This body turns on a robot's base and carries its shoulder; 400 a year, in coolant mist. Heights are from the base reducer's top flange (pilot 182 mm, eight M10 on 204), radii from its upright axis.
On that axis sit a 65 mm gear bearing at 27 to 34 mm, a 52 mm seal at 38 to 45 and a 44 mm cable grommet above. The base motor (pilot 70, four M6 on 90) stands at radius 75, flange at 76 mm.
The level shoulder axis lies 150 mm forward, 191 mm up. Its reducer (pilot 160, sixteen M8 on 175) seats 45 mm to one side of the middle plane, its motor (pilot 95, four M8 on 115) 20 mm to the other. Two 45 × 60 buffers stop the upper arm at radius 123 about the shoulder, 67 mm out from the middle plane, with 23 kN. A 32 mm stop sleeve stands on the base at radius 168, 29 to 49 mm up; in a crash the pin inside it bends, and pushes back with up to 32 kN. A V-ring on the base's rim, 260 mm across, seals against this body 38 mm up. A conduit bracket is held by two M6, 48 mm up at radius 88 and 110. A 6 mm pin sets the zero of each joint: at radius 137 into the base, and at radius 123 about the shoulder into the upper arm. The 138 kg arm is lifted by this body.

Two axes at right angles, two cored gear chambers and several stop faces make this a casting. Ductile iron takes the stop blows, and a sand pattern suits 400 a year. The seats are milled; the base reducer's pilot and the gear bearing's seat are then ground together, so that the gear runs in line.

A 270 mm disc covers the base joint. Outside the skirt its underside is faced for the V-ring's lip, which would wear and leak on a cast skin. Cast at its finished height it would leave nothing to cut, so the casting has 3 mm of stock under the disc, like the other machined faces. From it a neck 47 mm thick, backed by a 12 mm rib, rises to the shoulder ring. The ring's two faces are 65 mm apart, with a wall between motor and reducer.

Each buffer stands on an anvil 46 mm along the radius and 30 mm across. The force acts 29 mm above its root: 23,000 × 29 / (46 × 30² / 6) = 97 MPa. Wide roots tie the anvils to the ring. A 22 mm wide nose, reaching to radius 176, meets the base's stop sleeve. It is 46 mm high, and is struck 26 mm beyond the neck: 32,000 × 26 / (46 × 22² / 6) = 224 MPa. That is close to the 250 MPa at which ductile iron of grade 400-15 yields, so the grade must be no weaker. Two M12 bosses on top, 80 mm apart, take lifting eyes.

The part in build123d (millimetres):

```python
"""Turret. z = 0 is the foot of the base; the base reducer's top flange, from which the brief counts, lies at z = 169.

J1 is the upright axis, at x = y = 0, and J2 the shoulder's; the J2 reducer is on the -y side.
"""

import math
from functools import cache
from typing import NamedTuple
from build123d import *

UP, DOWN = 1, -1  # the side of its plane from which a feature is cut
ON_FLOOR = (Align.CENTER, Align.CENTER, Align.MIN)
PITCH = {3: 0.5, 4: 0.7, 5: 0.8, 6: 1.0, 8: 1.25, 10: 1.5, 12: 1.75, 16: 2.0}  # ISO coarse threads
POINT = math.tan(math.radians(20))  # a 140 degree drill's point, per mm of radius
LEAD_IN = 0.5  # chamfer at the mouth of each seat
STOCK = 3  # machining stock on castings
FLOAT = 0.3  # room along the axis behind a bearing's floating ring
MASTER_PIN = 6


class Holes(NamedTuple):
    """Like holes in one face. kind: through, blind, tapped, tapped through or reamed."""

    plane: Plane
    side: int
    spots: list
    d: float
    depth: float
    kind: str = "through"
    sink: tuple = (0, 0)  # counterbore: diameter, depth
    fine: float = 0  # pitch of a fine thread
    lead: float = 0  # chamfer at the mouth

    @property
    def pitch(self):
        return self.fine or PITCH[self.d]

    @property
    def core(self):
        return round(self.d - self.pitch, 1)

    @property
    def drilled(self):
        return self.depth + {"tapped": 2 * self.pitch if "tapped" in self.kind else 0, "reamed": 1}.get(self.kind, 0)


class Seat(NamedTuple):
    """A stepped bore: (diameter, depth from the face) for each step, widest first."""

    plane: Plane
    side: int
    steps: list
    spot: tuple = (0, 0)


class Flat(NamedTuple):
    """A machined face: all that stands over it within size (a diameter, or length, width and corner) is cut away."""

    plane: Plane
    side: int
    size: tuple
    spot: tuple = (0, 0)
    over: float = 12


def polar(radius, angle):
    return radius * math.cos(math.radians(angle)), radius * math.sin(math.radians(angle))


def circle(pcd, count, start=0):
    return [polar(pcd / 2, start + k * 360 / count) for k in range(count)]


def at_y(y):
    return Plane.XZ.offset(-y)


def at_z(z):
    return Plane.XY.offset(z)


def mouth(feature, spot):
    """Where a feature starts; z points out of the metal."""
    return feature.plane.location * Pos(*spot) * Rot(0 if feature.side == UP else 180, 0, 0)


def turned(*outline, corner=()):
    """A body of revolution about z from (radius, height) points; corner: (index, radius) of those that are rounded."""
    with BuildPart() as part:
        with BuildSketch(Plane.XZ) as half:
            Polygon(*outline, align=None)
            for index, radius in corner:
                fillet(half.vertices().sort_by_distance(outline[index])[0], radius)
        revolve(axis=Axis.Z)
    return part.part


def drafted(outline, *levels):
    """A prism with draft: outline(inset) is its section at each (height, inset)."""
    with BuildPart() as part:
        loft([Pos(0, 0, z) * outline(inset) for z, inset in levels], ruled=True)
    return part.part


def panel(length, width, corner, centre=(0, 0)):
    """A rounded rectangle, as an outline for drafted()."""

    def outline(inset):
        with BuildSketch() as sketch:
            with Locations(centre):
                RectangleRounded(length - 2 * inset, width - 2 * inset, max(corner - inset, 1))
        return sketch.sketch

    return outline


def drill(*patterns):
    for holes in patterns:
        r, (sink, sunk) = holes.d / 2, holes.sink
        top = [(0, 6), (sink / 2, 6), (sink / 2, -sunk), (r, -sunk)] if sink else [(0, 0.5), (r, 0.5)]
        if holes.lead:
            top = [(0, 0.5), (r + holes.lead + 0.5, 0.5), (r, -holes.lead)]
        if holes.kind == "tapped":
            core = holes.core / 2
            foot = [(r, -holes.depth), (core, -holes.depth), (core, -holes.drilled), (0, -holes.drilled - core * POINT)]
        elif holes.kind in ("blind", "reamed"):
            foot = [(r, -holes.drilled), (0, -holes.drilled - r * POINT)]
        else:
            foot = [(r, -holes.depth - 0.5), (0, -holes.depth - 0.5)]
        with Locations(*(mouth(holes, spot) for spot in holes.spots)):
            add(turned(*top, *foot), mode=Mode.SUBTRACT)


def bore(*seats):
    for seat in seats:
        outline, z = [(0, 1), (seat.steps[0][0] / 2 + LEAD_IN, 1)], 0
        for d, depth in seat.steps:
            outline += [(d / 2 + LEAD_IN, z), (d / 2, z - LEAD_IN), (d / 2, -depth)]
            z = -depth
        with Locations(mouth(seat, seat.spot)):
            add(turned(*dict.fromkeys(outline), (0, z)), mode=Mode.SUBTRACT)


def face_off(*flats):
    for flat in flats:
        with BuildSketch(Plane(mouth(flat, flat.spot))) as area:
            RectangleRounded(*flat.size) if len(flat.size) > 1 else Circle(flat.size[0] / 2)
        extrude(area.sketch, amount=flat.over, mode=Mode.SUBTRACT)


def rod(d, z0, z1, spot=(0, 0), mode=Mode.ADD):
    with Locations((*spot, min(z0, z1))):
        Cylinder(d / 2, abs(z1 - z0), align=ON_FLOOR, mode=mode)


SHOULDER_FORWARD, SHOULDER_HEIGHT = 150, 360  # J2 from J1, and over the foot of the base
TRAVEL = {"J1": (-170, 170), "J2": (-65, 175), "J3": (-150, 25), "J4": (-210, 210), "J5": (-130, 130), "J6": (-360, 360)}
J2_PLANE = Plane((SHOULDER_FORWARD, 0, SHOULDER_HEIGHT), x_dir=(1, 0, 0), z_dir=(0, -1, 0))  # in the turret


class Servo(NamedTuple):
    """An AC servo motor with brake and encoder. The flange's face is z = 0, the shaft points to +z."""

    name: str
    square: float
    flange: float
    length: float
    pilot: float
    pcd: float
    screw: int
    shaft: float
    shaft_length: float
    rotor: float  # diameter over the magnets
    grams: int
    sockets: tuple  # (across, from the flange) of the power and the encoder socket on the +x side; none: both at the back


SERVO_1500 = Servo("AC servo motor 1500 W 200 V, 4.78 N m, 5000 rpm, with 24 V brake 8 N m and 17-bit absolute encoder", 100, 10, 186, 95, 115, 8, 19, 35, 52, 5900, ((-10, 118), (24, 168)))
SERVO_750 = Servo("AC servo motor 750 W 200 V, 2.39 N m, 5000 rpm, with 24 V brake 2.4 N m and 17-bit absolute encoder", 80, 8, 165, 70, 90, 6, 19, 35, 42, 3400, ((0, 66), (0, 150)))


class Cycloid(NamedTuple):
    """A cycloidal reducer with its own main bearings. The case's flange seats on z = 0, the output looks to +z."""

    name: str
    flange_d: float
    flange: float
    pilot: float
    pilot_length: float
    nose: float  # the case ends here, in front
    case_pcd: float
    case_screw: int
    output_z: float
    output_d: float
    output_pcd: float
    output_screw: int
    ratio: int
    grams: int


J2_UNIT = Cycloid("cycloidal reducer size 40, 153 to 1, 412 N m, with main bearings for 1666 N m", 190, 24, 160, 28, 35, 175, 8, 44, 105, 80, 12, 153, 9300)
CASE_SCREWS = 16
J1_PILOT = 182
J1_DROP = 64
J1_CASE_SPOTS = circle(204, 8, 22.5)
J1_INPUT_TOP = 14
MODULE = 1.25
GEAR_BEARING = (50, 65, 7)
MOTOR_SEAL = (30, 47, 7)
TUBE_SEAL = (40, 52, 7)


class Buffer(NamedTuple):
    """A polyurethane buffer, bonded to a plate with a stud. It is squeezed endwise, with no metal in its way."""

    d: float
    height: float
    thread: int
    stud: float
    grams: int

    @property
    def stroke(self):
        return self.height / 3


J2_BUFFER = Buffer(45, 60, 10, 20, 150)
STOP_PAST = 2
PLUG_D = 10
GROMMET_D = 44
DECK_Z = 105
DISC_Z, EAR_ANGLE, EAR_R, EAR_PIN_SPOT = 207, 219, 128, (7, 24)  # the turret's underside, and its ear
MASTER_POSE = {"J1": -45, "J2": 90, "J3": -90}  # joint angles at which the mastering pins go in
J1_SEAT_Z = DECK_Z + J1_DROP
GEAR_TEETH = 100
PINION_TEETH = 20
GEAR_RECESS = 2
GEAR_Z = J1_SEAT_Z + J1_INPUT_TOP - GEAR_RECESS
GEAR_SHOULDER = 15
GEAR_BEARING_TOP, TUBE_SEAL_Z = GEAR_Z + GEAR_SHOULDER + GEAR_BEARING[2] + FLOAT, 214
J1_MOTOR_ANGLE, J1_MOTOR_Z = 150, 245
J1_MOTOR_SPOT = polar(MODULE * (GEAR_TEETH + PINION_TEETH) / 2, J1_MOTOR_ANGLE)
DISC_R, DISC_EDGE, DISC_TOP, SKIRT_R = 135, 214, 221, 116
CEILING_Z, CENTRE_BOSS_Z = 198, 234
RING_R, RING_FACE, RING_BACK, RING_BACK_R = 105, 45, -20, 80  # the shoulder ring, along J2
NECK, NECK_FACE = (62, 140), 39  # where it stands on the disc; its face, along J2
RIB, RIB_LINE = 12, [(-92, 212), (-88, 256), (-62, 283), (12, 380), (62, 405), (100, 212)]
DISC_RIB, DISC_RIBS = 10, [(61, -114, 236), (3, -76, 232)]  # low ribs on the disc: x, y of the tip, height at the root
J2_STOP_R, J2_STOP_Z, J2_LUG_ANGLE = 123, 67, -19  # a lug of the upper arm meets a buffer on one of two anvils
J2_LUG_HALF = 11
J2_ANVIL = (46, 30)
J2_BUFFER_LEAN = math.degrees(math.atan2(J2_BUFFER.stroke / 2, J2_STOP_R - J2_BUFFER.d / 2))  # the lug lies square on it halfway through the stroke
J2_ANVILS = [
    Rot(0, 0, end + J2_LUG_ANGLE + way * (STOP_PAST + J2_LUG_HALF + J2_BUFFER_LEAN)) * Pos(J2_STOP_R, way * (J2_BUFFER.height - J2_BUFFER.stroke / 2 + J2_ANVIL[1] / 2))
    for end, way in zip(TRAVEL["J2"], (-1, 1))
]
J2_ANVIL_FACES = [Plane(J2_PLANE.location * place * Pos(0, way * J2_ANVIL[1] / 2, J2_STOP_Z) * Rot(-90 * way, 0, 0)) for place, way in zip(J2_ANVILS, (1, -1))]
J2_MASTER_ANGLE, J2_MASTER_BOSS, RING_SEAT_D = MASTER_POSE["J2"] + J2_LUG_ANGLE, 16, J2_UNIT.flange_d + 2
NOSE_WIDTH, NOSE_END = 22, 176  # J1's stop
EYE_SPOTS, EYE_Z, EYE_BOSS = [(80, -12), (160, -12)], 474, 34
EAR_Z, BRACKET_Y, BRACKET_SPOTS = 217, 7, [(0, 18), (0, 40)]
EAR = Rot(0, 0, EAR_ANGLE) * Pos(EAR_R, 0, EAR_Z)
BRACKET_SEAT = EAR * Pos(0, BRACKET_Y) * Rot(0, 0, 90)  # y points to J1
J1_MOTOR_SEAT = Pos(*J1_MOTOR_SPOT, J1_MOTOR_Z) * Rot(0, 0, J1_MOTOR_ANGLE + 90)
J1_GREASE_SPOTS = [polar(72, 75)]
PILOT_PLAY = 0.02  # the J1 reducer's seat is cut to the middle of H7
SEAL_DEPTH = 15  # the floor of each motor seal's seat, from the motor's flange
TURRET_FLATS = {
    "skirt": Flat(at_z(J1_SEAT_Z), DOWN, (260,)),
    "motor": Flat(Plane(J1_MOTOR_SEAT), UP, (92, 92, 12)),
    "gate": Flat(at_y(DISC_R - 3), DOWN, (76, 30, 8), (0, DISC_EDGE - 3)),  # where the melt came in
    "ear": Flat(Plane(EAR), UP, (36, 76, 8), (3, 4)),
    "bracket": Flat(Plane(BRACKET_SEAT), UP, (32, 52, 8), (0, 25)),
    **{f"eye {k}": Flat(at_z(EYE_Z), UP, (EYE_BOSS + 6,), spot) for k, spot in enumerate(EYE_SPOTS)},
    "ring": Flat(J2_PLANE.offset(RING_FACE), UP, (RING_SEAT_D + 4,)),
    "back": Flat(J2_PLANE.offset(RING_BACK), DOWN, (200,)),
}
TURRET_SEATS = {
    "reducer": Seat(at_z(J1_SEAT_Z), DOWN, [(J1_PILOT + PILOT_PLAY, CEILING_Z - J1_SEAT_Z), (GEAR_BEARING[1], GEAR_BEARING_TOP - J1_SEAT_Z), (59, GEAR_BEARING_TOP + 2 - J1_SEAT_Z), (TUBE_SEAL[1], TUBE_SEAL_Z - J1_SEAT_Z), (GROMMET_D, CENTRE_BOSS_Z + 1 - J1_SEAT_Z)]),
    "J1 motor": Seat(at_z(J1_MOTOR_Z), UP, [(SERVO_750.pilot, 4), (MOTOR_SEAL[1], SEAL_DEPTH), (34, J1_MOTOR_Z - CEILING_Z + 1)], J1_MOTOR_SPOT),
    "J2 reducer": Seat(J2_PLANE.offset(RING_FACE), UP, [(J2_UNIT.pilot, 30)]),
    "J2 motor": Seat(J2_PLANE.offset(RING_BACK), DOWN, [(SERVO_1500.pilot, 4), (MOTOR_SEAL[1], SEAL_DEPTH), (36, 28)]),
}
J1_CASE_THREADS = Holes(at_z(J1_SEAT_Z), DOWN, J1_CASE_SPOTS, 10, 21, "tapped")
J1_MOTOR_THREADS = Holes(Plane(J1_MOTOR_SEAT), UP, circle(SERVO_750.pcd, 4, 45), 6, 14, "tapped")
J1_GREASE = Holes(at_z(DISC_TOP), UP, J1_GREASE_SPOTS, PLUG_D, DISC_TOP - CEILING_Z, "tapped through", (16, 1), 1)
EAR_THREADS = Holes(Plane(BRACKET_SEAT), UP, BRACKET_SPOTS, 6, 12, "tapped")
EAR_MASTER = Holes(Plane(EAR), UP, [EAR_PIN_SPOT], MASTER_PIN, EAR_Z - DISC_Z)
J2_CASE_THREADS = Holes(J2_PLANE.offset(RING_FACE), UP, circle(J2_UNIT.case_pcd, CASE_SCREWS), 8, 19, "tapped")
J2_BUFFER_THREADS = [Holes(face, UP, [(0, 0)], J2_BUFFER.thread, J2_BUFFER.stud + 2, "tapped") for face in J2_ANVIL_FACES]
J2_MASTER = Holes(J2_PLANE.offset(RING_FACE - 1), UP, [polar(J2_STOP_R, J2_MASTER_ANGLE)], MASTER_PIN, J2_MASTER_BOSS)
NECK_THREAD = Holes(J2_PLANE.offset(NECK_FACE), UP, [(-10, -112)], 8, 16, "tapped", (16, 1))  # these two take a transport brace, in the lower buffer's place
BRACE_THREAD = Holes(J2_PLANE.offset(NECK_FACE), UP, [(-52, -121)], 6, 12, "tapped")
NOSE_THREAD = Holes(at_y(-NOSE_WIDTH / 2), UP, [(NOSE_END - 8, DISC_Z + 17)], 5, 8, "tapped")  # for the dog of a zone switch
EYE_THREADS = Holes(at_z(EYE_Z), UP, EYE_SPOTS, 12, 22, "tapped")
J2_MOTOR_THREADS = Holes(J2_PLANE.offset(RING_BACK), DOWN, circle(SERVO_1500.pcd, 4, 45), 8, 17, "tapped")
J2_GREASE = Holes(J2_PLANE.offset(RING_BACK), DOWN, [(0, 62)], PLUG_D, 28, "tapped through", fine=1)


@cache
def turret_disc():
    """What stands on the parting, and under it."""
    with BuildPart() as disc:
        add(turned((0, J1_SEAT_Z - STOCK), (SKIRT_R - 1, J1_SEAT_Z - STOCK), (SKIRT_R, DISC_Z - STOCK), (DISC_R, DISC_Z - STOCK), (DISC_R - 0.3, DISC_EDGE), (100, DISC_TOP), (0, DISC_TOP), corner=[(2, 4), (4, 4), (5, 60)]))
        add(turned((0, DISC_TOP - 1), (31, DISC_TOP - 1), (28, CENTRE_BOSS_Z), (0, CENTRE_BOSS_Z)))
        with Locations(J1_MOTOR_SEAT):
            add(drafted(panel(SERVO_750.square + 2, SERVO_750.square + 2, 8), (DISC_Z + 3 - J1_MOTOR_Z, -2), (STOCK, 0)))
        with Locations(EAR):
            add(drafted(panel(28, 64, 8, (0, 4)), (DISC_Z - EAR_Z, -1), (STOCK, 0)))
        add(drafted(panel(70, NOSE_WIDTH, 3, (NOSE_END - 35, 0)), (DISC_Z, 0), (DISC_Z + 46, 1)))
        for x, tip, top in DISC_RIBS:
            line = [(5 - RING_FACE, DISC_EDGE), (tip, DISC_EDGE), (5 - RING_FACE, top)]
            loft([Face(Wire.make_polygon([(x + way * (DISC_RIB / 2 + 0.1 * (top - z)), y, z) for y, z in line])) for way in (-1, 1)])
    return disc.part


@cache
def turret_shoulder():
    """The ring round J2, with its neck and rib."""
    front = RING_FACE + STOCK
    low = DISC_Z + 2 - SHOULDER_HEIGHT
    with BuildPart() as shoulder:
        add(turned((0, RING_FACE - 1), (RING_R - 3, RING_FACE - 1), (RING_R, 2), (RING_BACK_R, RING_BACK - STOCK), (0, RING_BACK - STOCK), corner=[(2, 8)]))
        rod(RING_SEAT_D, RING_FACE - 1, front)
        with BuildSketch(at_z(-8)) as neck:
            Polygon((NECK[0] - SHOULDER_FORWARD, low), (NECK[1] - SHOULDER_FORWARD, low), (NECK[1] - SHOULDER_FORWARD + 4, low + 14), (36, -92), (NECK[0] - SHOULDER_FORWARD, -40), align=None)
        extrude(amount=NECK_FACE + 8)
        with BuildSketch(at_z(NECK_FACE - 0.5)) as rib:
            Polygon(*[(x - SHOULDER_FORWARD, z - SHOULDER_HEIGHT) for x, z in RIB_LINE[::-1]], align=None)
            fillet(rib.vertices().filter_by_position(Axis.Y, -115, 30), 25)
        extrude(amount=-RIB)
        with BuildSketch(at_z(RING_FACE - 1)):
            with Locations(polar(J2_STOP_R - 12, J2_MASTER_ANGLE)):
                SlotCenterToCenter(24, J2_MASTER_BOSS, rotation=J2_MASTER_ANGLE)
        extrude(amount=-J2_MASTER_BOSS)
        with BuildSketch(at_z(NECK_FACE - 2)):  # anvils for the buffers
            with Locations(*J2_ANVILS):
                RectangleRounded(*J2_ANVIL, 2)
        extrude(amount=J2_STOP_Z + J2_BUFFER.d / 2 - NECK_FACE + 2)
        with BuildSketch(at_z(NECK_FACE - 1)):  # roots tie them to the ring
            with Locations(*[place * Pos(-18, 0) for place in J2_ANVILS]):
                RectangleRounded(J2_ANVIL[0] + 40, J2_ANVIL[1] + 16, 6)
        extrude(amount=-24)
        with Locations(J2_PLANE.location.inverse()):
            for spot in EYE_SPOTS:
                with Locations((*spot, EYE_Z + STOCK)):
                    Cone(EYE_BOSS / 2 + 1.5, EYE_BOSS / 2, 66 if spot[0] < SHOULDER_FORWARD else 26, align=(Align.CENTER, Align.CENTER, Align.MAX))
    return shoulder.part


@cache
def turret_room():
    """The cored chambers of both reducers."""
    r, face = J2_UNIT.pilot / 2 - STOCK, RING_FACE
    with BuildPart() as room:
        add(turned((0, J1_SEAT_Z - 10), (J1_PILOT / 2 - STOCK, J1_SEAT_Z - 10), (J1_PILOT / 2 - STOCK - 1, CEILING_Z - STOCK), (18, CEILING_Z - STOCK), (18, CENTRE_BOSS_Z + 10), (0, CENTRE_BOSS_Z + 10), corner=[(2, 3)]))
        with Locations(J2_PLANE):
            add(turned((0, face + 10), (r, face + 10), (r - 1, 6), (14, 6), (14, RING_BACK - 10), (0, RING_BACK - 10), corner=[(2, 6)]))
    return room.part


@cache
def turret_casting():
    with BuildPart() as casting:
        add(turret_disc())
        with Locations(J2_PLANE):
            add(turret_shoulder())
        add(turret_room(), mode=Mode.SUBTRACT)
    return casting.part


@cache
def make_turret():
    with BuildPart() as turret:
        add(turret_casting())
        face_off(*TURRET_FLATS.values())
        inner, outer, under = SKIRT_R + 1, DISC_R + 1, DISC_Z - 2 * STOCK
        add(turned((inner, under), (outer, under), (outer, DISC_Z), (inner, DISC_Z), corner=[(3, 2)]), mode=Mode.SUBTRACT)  # the V-ring's track, faced outside the skirt
        bore(*TURRET_SEATS.values())
        drill(J1_CASE_THREADS, J1_MOTOR_THREADS, J1_GREASE, EAR_THREADS, EAR_MASTER, J2_CASE_THREADS, *J2_BUFFER_THREADS, J2_MASTER, NECK_THREAD, BRACE_THREAD, NOSE_THREAD, EYE_THREADS, J2_MOTOR_THREADS, J2_GREASE)
    return turret.part


result = make_turret()
```
